Behind a small stepper motor on a moving head, the motor's box-shaped cover is open. This piece closes it and must let the motor's heat out. Measure from the top of the motor's mounting plate (up) and from the syringe's axis (sideways).

- The opening to close is 58 mm wide, from 60 to 118 mm sideways, and runs from 14 mm below the datum to 92 mm above.
- The mounting plate is 12 mm thick. Its back edge has M3 threads at 72 and 102 mm sideways, 8.5 mm below the datum.
- The motor's body stands from 6 mm below to 42 mm above. Leads and plugs fill the space over it.
- Another plate of the head reaches out from the syringe's side and ends at 57 mm sideways; behind the opening the air is free.
- The cover is taken off on its own, and this piece should stay put.
- Yearly need: 300.

Nothing here asks for a bend. A flat 58 x 106 mm piece of 1.5 mm 5052-H32 covers the opening edge to edge and stays 3 mm clear of the neighbouring plate. It is laser cut, tumbled and anodised, with 1 mm corners.

Two 3.4 mm holes near the lower edge screw it to the mounting plate alone, so the cover can come and go. The price is that the upper 100 mm is held only by the sheet's own stiffness, which is enough for a panel that carries nothing.

Five slots, 36 x 3.5 mm and 8 mm apart, lie between 10 and 46 mm above the datum, behind the motor's body and just above it. Together they open about 6 cm². They are narrow enough to keep fingers off the leads.

The part in FreeCAD (millimetres):

```python
"""R cover back."""

import FreeCAD as App
import Part
from FreeCAD import Vector


def row(count, pitch, about=0):
    return [about + (k - (count - 1) / 2) * pitch for k in range(count)]


CLEARANCE = {3: 3.4, 4: 4.5, 5: 5.5, 6: 6.6, 8: 9.0}
SHEET = 1.5
PLATE_HALF = 29
R_COVER_X, R_COVER_Z = (60, 118), (-14, 92)
R_COVER_SCREW_X = (72, 102)
R_COVER_SCREW_Z = -8.5


def block(x, y, z):
    """A box between the given (from, to) on each axis."""
    return Part.makeBox(x[1] - x[0], y[1] - y[0], z[1] - z[0], Vector(x[0], y[0], z[0]))


def drilled(x, y, z, d, depth):
    return Part.makeCylinder(d / 2, depth, Vector(x, y, z), Vector(0, 1, 0))


def window(x, y, z, width, height, depth):
    """A round-ended opening, centred on the given point of the front face."""
    r = height / 2
    left, right = x - width / 2 + r, x + width / 2 - r
    outline = Part.Wire([
        Part.LineSegment(Vector(left, y, z - r), Vector(right, y, z - r)).toShape(),
        Part.Arc(Vector(right, y, z - r), Vector(right + r, y, z), Vector(right, y, z + r)).toShape(),
        Part.LineSegment(Vector(right, y, z + r), Vector(left, y, z + r)).toShape(),
        Part.Arc(Vector(left, y, z + r), Vector(left - r, y, z), Vector(left, y, z - r)).toShape(),
    ])
    return Part.Face(outline).extrude(Vector(0, depth, 0))


def make_r_cover_back():
    back = block(R_COVER_X, (PLATE_HALF, PLATE_HALF + SHEET), R_COVER_Z)
    back = back.makeFillet(1, [e for e in back.Edges if e.BoundBox.YLength > SHEET / 2])
    cuts = [drilled(x, PLATE_HALF, R_COVER_SCREW_Z, CLEARANCE[3], SHEET) for x in R_COVER_SCREW_X]
    cuts += [window(sum(R_COVER_X) / 2, PLATE_HALF, z, 36, 3.5, SHEET) for z in row(5, 8, 28)]
    return back.cut(cuts)


result = make_r_cover_back()
Part.show(result)
```
